This part carries a dial depth gauge and rests on the work. Datum: middle of the sole, y up, z forward.

- The gauge's stem, 8 h6, stands upright on the axis; its lower end is at y = 19.4.
- A moving tip, 5 mm across, passes down the same axis and out through the sole.
- A clamp 21.5 wide and 9.5 high grips the stem from behind, centred on y = 32. Two M3 socket screws, heads 5.5 across, enter from the front at x = ±7 and draw it in.
- The gauge's case comes down to y = 39. Its bezel comes down to y = 37, but only forward of z = 5.8.

The sole has to bridge a 60 mm gap, stay flat within 0.005 mm and survive years of sliding on steel. A hand presses down with 50 N, and the tip may push the stem up with 100 N. Shop air, some coolant. We need 3,000 a year.

Sliding wear asks for a hard sole, so the base is tool steel: investment cast as a T, bored square to the sole, then hardened and ground there; sole and bore stay unpainted.

The sole is 75 x 11 mm, which leaves 7.5 mm of bearing at each side of a 60 mm gap. The arms are 11.5 mm tall; as a plain bar over that gap they bend less than 0.001 mm under 50 N. R10 fillets lead into the neck.

The neck ends at y = 37, 2 mm below the case, and its front face at z = 5.5 stays behind the bezel. Its 21.5 mm width just holds both 6 mm counterbores. Above y = 27 the rear half is cut away, so the clamp presses the stem into a half bore. The 8 mm bore is 20 mm deep, which leaves 2.4 mm under the stem. A 6 mm hole goes on through the sole and clears the tip by 0.5 mm all round.

CAD program (CadQuery, mm):

```python
"""Base."""

from math import radians, tan
import cadquery as cq

SOLE_L, BASE_T, ARM_H, NECK_W, BASE_H = 75, 11, 11.5, 21.5, 37
NECK_R, CORNER_R, EDGE_R = 10, 2.5, 0.8
BASE_BORE_DEPTH, POINT_PASSAGE = 20, 6
CLAMP_SCREW_CLEAR, COUNTERBORE_D, COUNTERBORE_H = 3.4, 6, 2
CLAMP_SCREWS = [(-7, 32), (7, 32)]  # from the middle of the sole
CLAMP_H = 10
STEM_D = 8


def turned(outline):
    """A half section, revolved about z."""
    return cq.Workplane("XZ").polyline(outline).close().revolve(360, (0, 0), (0, 1))


def drilled(d, depth, thread_d=0, thread_depth=0):
    """What a drill takes out below z = 0, with its point and, if it is tapped, the thread."""
    mouth = [(thread_d / 2, 0), (thread_d / 2, -thread_depth), (d / 2, -thread_depth)] if thread_d else [(d / 2, 0)]
    return turned([(0, 0), *mouth, (d / 2, -depth), (0, -depth - d / 2 / tan(radians(59)))])


def base_blank(sole_stock=0):
    """The T as cast. Origin: middle of the sole; the neck points to +y."""
    tee = [
        (-SOLE_L / 2, -sole_stock),
        (SOLE_L / 2, -sole_stock),
        (SOLE_L / 2, ARM_H),
        (NECK_W / 2, ARM_H),
        (NECK_W / 2, BASE_H),
        (-NECK_W / 2, BASE_H),
        (-NECK_W / 2, ARM_H),
        (-SOLE_L / 2, ARM_H),
    ]
    return (
        cq.Workplane("XY", origin=(0, 0, -BASE_T / 2))
        .polyline(tee)
        .close()
        .extrude(BASE_T)
        .edges("|Z")
        .filter(lambda e: abs(e.Center().y - ARM_H) < 0.1 and abs(e.Center().x) < NECK_W)
        .fillet(NECK_R)
        .edges("|Z")
        .filter(lambda e: e.Center().y > BASE_H - 0.1 or e.Center().y > 0.1 and abs(e.Center().x) > SOLE_L / 2 - 0.1)
        .fillet(CORNER_R)
        .faces("|Z")
        .edges("not <Y")
        .fillet(EDGE_R)
    )


# 8 H7 for the stem
bore = drilled(STEM_D, BASE_BORE_DEPTH).rotate((0, 0, 0), (1, 0, 0), -90).translate((0, BASE_H, 0))
passage = cq.Workplane("XZ", origin=(0, BASE_H, 0)).circle(POINT_PASSAGE / 2).extrude(BASE_H)

# step for the clamp
step = cq.Workplane("XY", origin=(0, BASE_H - CLAMP_H, -BASE_T)).box(
    SOLE_L, BASE_H, BASE_T, centered=(True, False, False)
)

base = (
    base_blank()
    .cut(bore)
    .cut(passage)
    .cut(step)
    .copyWorkplane(cq.Workplane("XY", origin=(0, 0, BASE_T / 2)))
    .pushPoints(CLAMP_SCREWS)
    .cboreHole(CLAMP_SCREW_CLEAR, COUNTERBORE_D, COUNTERBORE_H)
)

result = base
```
